Two equal side pieces carry a drone's camera cradle and turn with it about the tilt axis. With the origin on that axis, x to the rear and z up when the camera looks forward, each is screwed to a round face with M3 threads at 45° on a 25 mm circle, with an 8.95 mm pilot on one side and a thin lead through the middle on the other; two 8 mm cross tubes end against it at (−38, −39.5) and (14, −39.5), threaded M3. The cradle tilts from 25° up to 110° down, and past that must stop against a fixed 6 mm post, 19.5 straight below the axis beside one of the pieces; a beam stands 59 mm behind the axis, camera and cradle weigh 0.52 kg and see 3 g, and 200 pieces a year are needed.

Each side carries about 8 N, so mass and flatness matter more than strength. Phenolic laminate 3 mm thick, routed from sheet, gives both. The outline is a belt round what has to be held: a 19 mm radius at the axis, 7 mm ears at the tubes and a 12 mm lobe at the upper front.

That lobe is there for the stop. The post runs in an arc 6.6 wide on a radius of 19.5, and the arc's ends meet it about two degrees past each end of the range. The upper end needs material round it. Toward the axis 2.1 mm is left between the arc and the nearest screw hole.

A window lightens the area below. It runs into the arc between its ends, which does no harm, since only the ends work.

The bore is 9 mm for the pilot, and on the other side it passes a lead. The same plate serves both sides, so there is one drawing and one spare.

The part in build123d (millimetres):

```python
"""Cradle side. Origin on the tilt axis, x toward the back, y up (the brief's z), z through the thickness. The ends of its arc meet the tilt stop just past the range."""

import math
from build123d import *

THICK = 3
CLEAR = {2.2: 2.5, 2.5: 2.9, 3: 3.4, 4: 4.5, 6: 6.4}  # clearance holes by thread
MOTOR_HOLES = 12.5  # radius; the round face on either side has four M3 on a 25 circle
NADIR = 90
TILT = (-25, NADIR + 20)  # level and straight down, each with room for the aircraft's pitch
TILT_STOP_R = 19.5
TILT_SLOT = 6.6
AXLE_HOLE = 9
FACE_HOLE = 3.2
OVERRUN = 1
CROSS_Y = (-38, 14)
CROSS_Z = -39.5
CRADLE_EAR, CRADLE_HUB, CRADLE_BROW = 7, 19, (-25, 6, 12)
CRADLE_WINDOW = [(-31, -31), (7, -31), (4, -19), (-14, -15), (-20, 4), (-30, 4)]
CUT = Mode.SUBTRACT


def turn(point, angle):
    c, s = math.cos(math.radians(angle)), math.sin(math.radians(angle))
    return point[0] * c - point[1] * s, point[0] * s + point[1] * c


def circle_of_four(radius):
    return [turn((radius, 0), 45 + 90 * k) for k in range(4)]


def outline(points, radius=0, plane=Plane.XY):
    """A polygon with rounded corners, as a sketch."""
    area = sum(a[0] * b[1] - b[0] * a[1] for a, b in zip(points, points[1:] + points[:1]))
    with BuildSketch(plane) as sketch:
        Polygon(*(points if area > 0 else points[::-1]), align=None)
        if radius:
            fillet(sketch.vertices(), radius)
    return sketch.sketch


def belt(*circles):
    """The outline of a belt round circles (x, y, radius), given anticlockwise, as a sketch."""
    spans = []
    for (x0, y0, r0), (x1, y1, r1) in zip(circles, circles[1:] + circles[:1]):
        out = math.atan2(y1 - y0, x1 - x0) - math.acos((r0 - r1) / math.hypot(x1 - x0, y1 - y0))
        spans.append([Vector(x + r * math.cos(out), y + r * math.sin(out)) for x, y, r in ((x0, y0, r0), (x1, y1, r1))])
    with BuildSketch() as sketch:
        with BuildLine():
            for (start, end), (next_start, _) in zip(spans, spans[1:] + spans[:1]):
                Line(start, end)
                TangentArc(end, next_start, tangent=(end - start).normalized())
        make_face()
    return sketch.sketch


def holes(thread, points):
    """Clearance holes in the open sketch."""
    with Locations(*points):
        Circle(CLEAR[thread] / 2, mode=CUT)


def motor_face(x=0, bore=AXLE_HOLE):
    """Holes for a gimbal motor or the idler, about that point on the open sketch's x axis."""
    with Locations((x, 0)):
        Circle(bore / 2, mode=CUT)
        with Locations(*circle_of_four(MOTOR_HOLES)):
            Circle(FACE_HOLE / 2, mode=CUT)


with BuildPart() as side:
    with BuildSketch():
        add(belt((CROSS_Y[0], CROSS_Z, CRADLE_EAR), (CROSS_Y[1], CROSS_Z, CRADLE_EAR), (0, 0, CRADLE_HUB), CRADLE_BROW))
        motor_face()
        holes(3, [(y, CROSS_Z) for y in CROSS_Y])
        add(outline(CRADLE_WINDOW, 2.5), mode=CUT)
        SlotArc(Edge.make_circle(TILT_STOP_R, start_angle=270 - TILT[1] - OVERRUN, end_angle=270 - TILT[0] + OVERRUN), TILT_SLOT, mode=CUT)
    extrude(amount=THICK)

result = side.part
```
